- A recess in the carrier's rear nose, where a porter finds isolator, release key and hand-control socket; 60 a year.
- Datum: face of the frame's end wall (x = 0), centre line (y = 0), floor (z = 0).
- Window in the nose sheet: 104 × 72 mm with 6 mm corners, centred at y = -123, z = 158. The sheet's inner face runs from x = 120 at the window's inner side to 112 at its outer side.
- Isolator: 54 mm square body, 40 deep, 20 mm studs behind; screws 42 apart; 40 mm knob, 24 high, which mustn't stand out of the nose.
- Key switch: 22.3 mm notched hole, 45 deep. Socket: M16.
- Cables arrive from above and from the centre line.
- Ribs at y = -61 and y = -208; liner up to z = 112.
- Hand force on knob and key; wiped with disinfectant.

The recess must follow a curved sheet, hold three fittings and stand on the end wall behind. In sheet metal that is several bent and welded pieces. At 60 a year a mould doesn't pay either, so it is one sintered piece in PA12, 3 mm thick.

The panel lies at x = 79. That leaves 76 mm behind it, enough for the isolator's 60 mm with its studs, and keeps the knob about 14 mm inside the nose. The knob's hole is 41 mm, with the key switch and the socket one above the other beside it.

In front, the walls follow the nose 0.5 mm behind the sheet and match its window. Behind the panel only the outer wall and part of the floor go on to the end wall, to take the push of a hand. The top and the side toward the centre line stay open for the cables.

A 4 mm ear takes two M5 screws into the end wall. It lies outside the box, where a key can reach it before the nose goes on.

The part in FreeCAD (millimetres):

```python
"""Service pocket. Stands on the end wall; isolator, release switch and socket sit in its panel.

Here x counts from the middle of the carrier, out through the nose: the end wall's face is at x = 717. y and z are the brief's.
"""

import FreeCAD as App
import Part
from FreeCAD import Vector
import math

SKIN = 1.5
BODY_Y = 307  # half the width over the skin; the screw heads make up 620
BODY_TOP = 330
FLANK_X = 570  # seam between flank and nose
CORNER_X, CORNER_R, CORNER_TURN = 712, 115, 82  # the nose's corners, joined by a shallow bow
CORNER_LAND = 3  # flat between corner and bow
PANEL_HOLE, PANEL_NOTCH = 22.3, (3.2, 12.95)  # IEC 60947-5-1
POCKET_AT, POCKET, POCKET_R = (-123, 158), (104, 72), 6  # service pocket in the rear nose, clear of any trolley: y and z
POCKET_X, POCKET_T, POCKET_EAR, POCKET_SCREWS = 796, 3, (24, 4), [(-190, 130), (-190, 186)]
ISOLATOR_AT, RELEASE_AT, SOCKET_AT = (-146, 158), (-96, 175), (-96, 139)
ISOLATOR_KNOB = (40, 24)
ISOLATOR_SCREWS = 42
SOCKET_D = 16
FRAME_T = 5
FRONT_X = CORNER_X
CLEAR = {3: 3.4, 4: 4.5, 5: 5.5, 6: 6.6, 8: 9, 10: 11}


def grid(span, centre=(0, 0)):
    """The corners of a rectangle of screws, or its two ends if it has no width."""
    return sorted({(centre[0] + i * span[0] / 2, centre[1] + j * span[1] / 2) for i in (-1, 1) for j in (-1, 1)})


def block(x, y, z):
    """A box between limits."""
    return Part.makeBox(x[1] - x[0], y[1] - y[0], z[1] - z[0], Vector(x[0], y[0], z[0]))


def nose_plan(inset, back):
    """The nose in plan, from one flank round to the other."""
    radius = CORNER_R - inset

    def on_corner(turn):
        a = math.radians(turn - 90)
        return Vector(CORNER_X + radius * math.cos(a), CORNER_R - BODY_Y + radius * math.sin(a), 0)

    turn = math.radians(CORNER_TURN)
    flank = Vector(back, inset - BODY_Y, 0)
    start, middle, end = on_corner(0), on_corner(CORNER_TURN / 2), on_corner(CORNER_TURN)
    land = end + Vector(math.cos(turn), math.sin(turn), 0) * CORNER_LAND
    tip = Vector(land.x - land.y * math.tan((math.pi / 2 - turn) / 2), 0, 0)

    def other(p):
        return Vector(p.x, -p.y, p.z)

    edges = [
        Part.LineSegment(flank, start),
        Part.Arc(start, middle, end),
        Part.LineSegment(end, land),
        Part.Arc(land, tip, other(land)),
        Part.LineSegment(other(land), other(end)),
        Part.Arc(other(end), other(middle), other(start)),
        Part.LineSegment(other(start), other(flank)),
        Part.LineSegment(other(flank), flank),
    ]
    return Part.Face(Part.Wire([e.toShape() for e in edges]))


TIP_X = nose_plan(0, FLANK_X).BoundBox.XMax


def pocket_block(x, grow=0):
    """The pocket's rounded outline, between two limits in x."""
    y, z = [(at - size / 2 - grow, at + size / 2 + grow) for at, size in zip(POCKET_AT, POCKET)]
    box = block(x, y, z)
    return box.makeFillet(POCKET_R + grow, [e for e in box.Edges if e.BoundBox.XLength > 1])


def hole(d, x, depth, at):
    """A hole along x."""
    return Part.makeCylinder(d / 2, depth, Vector(x, at[0], at[1]), Vector(1, 0, 0))


back = FRONT_X + FRAME_T
panel = POCKET_X - POCKET_T
left, low, high = POCKET_AT[0] - POCKET[0] / 2, POCKET_AT[1] - POCKET[1] / 2, POCKET_AT[1] + POCKET[1] / 2

pocket = pocket_block((back, TIP_X), POCKET_T)
pocket = pocket.cut(pocket_block((POCKET_X, TIP_X)))
pocket = pocket.cut(pocket_block((back, panel)))
pocket = pocket.cut(block((back, panel), (left + POCKET_R, 0), (low + POCKET_R, high + POCKET_T)))  # open for the cables
pocket = pocket.cut(block((back, panel), (RELEASE_AT[0], 0), (low - POCKET_T, high)))
pocket = pocket.fuse(block((back, back + POCKET_EAR[1]), (left - POCKET_EAR[0], left), (low, high))).removeSplitter()
pocket = pocket.common(nose_plan(SKIN + 0.5, FLANK_X).extrude(Vector(0, 0, BODY_TOP)))

holes = [hole(CLEAR[5], back, POCKET_EAR[1], at) for at in POCKET_SCREWS]
for d, places in ((ISOLATOR_KNOB[0] + 1, [ISOLATOR_AT]), (CLEAR[4], grid((ISOLATOR_SCREWS,) * 2, ISOLATOR_AT)), (PANEL_HOLE, [RELEASE_AT]), (SOCKET_D + 0.4, [SOCKET_AT])):
    holes += [hole(d, panel, POCKET_T, at) for at in places]
for tool in holes:
    pocket = pocket.cut(tool)
pocket = pocket.cut(block(
    (panel, POCKET_X),
    (RELEASE_AT[0] - PANEL_NOTCH[0] / 2, RELEASE_AT[0] + PANEL_NOTCH[0] / 2),
    (RELEASE_AT[1], RELEASE_AT[1] + PANEL_NOTCH[1]),
))

result = pocket.removeSplitter()
Part.show(result)
```
